- The sealed room of a vacuum gauge is emptied through this part during a 24 h bake at 250 °C. It must then be closed for good while the pump still draws, with no valve left behind.
- Datum: the outer face of the room's cover. The cover has a socket 4.1 mm across and 2.6 mm deep, with a 2.5 mm port in its floor.
- The pump's connection lies outside the bake oven, 80 mm beyond the point of closing.
- Signal pins nearby stand 13 mm above the datum, and the closing tool must work clear of them.
- Afterwards a circuit board is lowered over the closed end. Its opening is 7.5 mm across.
- Nothing may reach higher than 18.5 mm above the datum in the finished gauge.
- It then stays at 80 °C and must hold 1e-7 mbar for years.
- 1,500 a year.

Closing a tube under vacuum without a valve means squeezing it until its walls weld cold. Oxygen-free copper is soft and clean enough for that, and brazing the tube into the cover leaves it fully soft.

It is sawn from stock tube, 4 mm outside with a 0.8 mm wall, and fits the socket with 0.05 mm a side for the braze. An 80 mm tail leads to the pump and parts at the pinch.

The shape is the tube as closed. It is round for 15 mm, then flattens over 3.5 mm until its walls meet. In the last 1.5 mm both walls, 1.6 mm together, are squeezed to an edge of 0.2 mm, where they join and the tail comes away.

The finished length is 20 mm, of which 17.4 mm stands above the cover. The jaws so bite more than 2 mm above the pins, and the edge stays 1.1 mm under the height limit. Flattening spreads the tube to 6.4 mm, which still passes the board's 7.5 mm opening.

CAD program (CadQuery, mm):

```python
"""Pump tube. Drawn as pinched off: the jaws thin both walls to a cold-welded edge, where the tail parts.
z = 0 is the end that stands on the socket's floor, 2.6 mm below the cover's outer face."""

import cadquery as cq

PUMP_D = 4
PUMP_WALL = 0.8
PUMP_L = 20
PINCH_START, PINCH_END, PINCH_W, PINCH_EDGE = PUMP_L - 5, PUMP_L - 1.5, 6.4, 0.2

tube = (
    cq.Workplane("XY")
    .circle(PUMP_D / 2)
    .workplane(offset=PINCH_START)
    .circle(PUMP_D / 2)
    .workplane(offset=PINCH_END - PINCH_START)
    .ellipse(PINCH_W / 2, PUMP_WALL)
    .workplane(offset=PUMP_L - PINCH_END)
    .ellipse(PINCH_W / 2, PINCH_EDGE / 2)
    .loft(ruled=True)
)
bore = (
    cq.Workplane("XY")
    .circle(PUMP_D / 2 - PUMP_WALL)
    .workplane(offset=PINCH_START)
    .circle(PUMP_D / 2 - PUMP_WALL)
    .workplane(offset=PINCH_END - PINCH_START)
    .ellipse(PUMP_D / 2, 0.05)
    .loft(ruled=True)
)

result = tube.cut(bore)
```
